We need the outermost piece of a robot's MIG torch. It guides the shielding gas round the contact tip, sits next to a 350 A arc and is changed by hand.

All lengths run toward the arc from the insulator's shoulder.
- Insulator: 22 mm across at the shoulder, male M18 × 1 thread from 2 to 13 mm.
- Ceramic diffuser: a loose sleeve 16.7 mm across, from 13 to 44.7 mm. Only the nozzle can keep it in place.
- Contact tip: 8 mm across, narrowing near its end at 63 mm. It must not touch the nozzle, which is insulated from it.

The torch works in the corners of tube frames, so the front should be slim. Spatter sticks to it and gets scraped off. Quantity: 1,500 a year with new robots.

Copper carries the arc's heat back quickly, and spatter sticks to it less than to steel. I turn the nozzle from bar, drill it in steps and tap it M18 × 1 for 16 mm.

It is 65 mm long, so its mouth stands 2 mm in front of the contact tip and the gas covers the tip's end. The outside is 22 mm, level with the insulator, and leaves a 2 mm wall over the thread. The last 18 mm taper to 18 mm for access to corners.

Inside, a 17 mm bore takes the diffuser. At 45 mm it steps down to 15 mm, and this step keeps the diffuser in with 0.3 mm of play. The 15 mm mouth leaves 3.5 mm all round the tip, for the gas and against bridging by spatter.

CAD program (CadQuery, mm):

```python
"""Gas nozzle. z runs toward the arc; the insulator's shoulder is at z = 15, and the mouth at z = 80."""

import cadquery as cq

NOZZLE_L = 68
NOZZLE_D = 22
INSULATOR_D = 18

NOZZLE = [(INSULATOR_D / 2, 15), (NOZZLE_D / 2, 15), (NOZZLE_D / 2, NOZZLE_L - 6), (NOZZLE_D / 2 - 2, NOZZLE_L + 12), (7.5, NOZZLE_L + 12), (7.5, NOZZLE_L - 8), (8.5, NOZZLE_L - 8), (8.5, 31), (INSULATOR_D / 2, 31)]

result = cq.Workplane("XZ").polyline(NOZZLE).close().revolve(360, (0, 0, 0), (0, 1, 0))
```
